Lids for a coffee kiosk, 95 mm across the lip, drop through a 98 mm hole in a painted steel shelf 2 mm thick and must land centred on a cup held below; this part guides the fall. Taking the shelf's underside as zero, the cup's rim rises to 48 mm below it, or 44 if the lift overruns, while a guard plate 60 mm behind the hole's centre comes up to 24 below; when cup and guard travel sideways, nothing stands higher than 73 below. A lid press begins 68 mm to one side. There's steam about, the load is only the lid, and we build 300 kiosks a year.

A falling lid needs a smooth round wall that continues the hole, so this is a plain length of tube. At 102 × 2 mm its bore is 98, the same as the hole, so there is no ledge for a lip to catch on. A 95 mm lid has 1.5 mm all round, so it leaves the tube no further than that off centre.

The tube is 40 mm long. It ends 8 mm above the raised rim, so the lid is guided almost until it lands, and 4 mm remain if the lift overruns. Cup and guard pass 33 mm beneath it on their way sideways.

Its outer radius of 51 mm leaves 9 mm to the guard plate, which rises beside it, and 17 mm to the press.

Mild steel welds straight to the shelf and is painted with it, so steam does no harm and no screws stand in the lid's path. Sawing to length is the only shaping needed.

CAD program (CadQuery, mm):

```python
"""Lid chute."""

import cadquery as cq

LID_PASS = 97
LID_CHUTE, LID_CHUTE_L = LID_PASS + 5, 40
WALL = 2

# guides the falling lid on to the cup's rim
chute = (
    cq.Workplane("XY")
    .circle(LID_CHUTE / 2)
    .circle(LID_CHUTE / 2 - WALL)
    .extrude(-LID_CHUTE_L)
)

result = chute
```
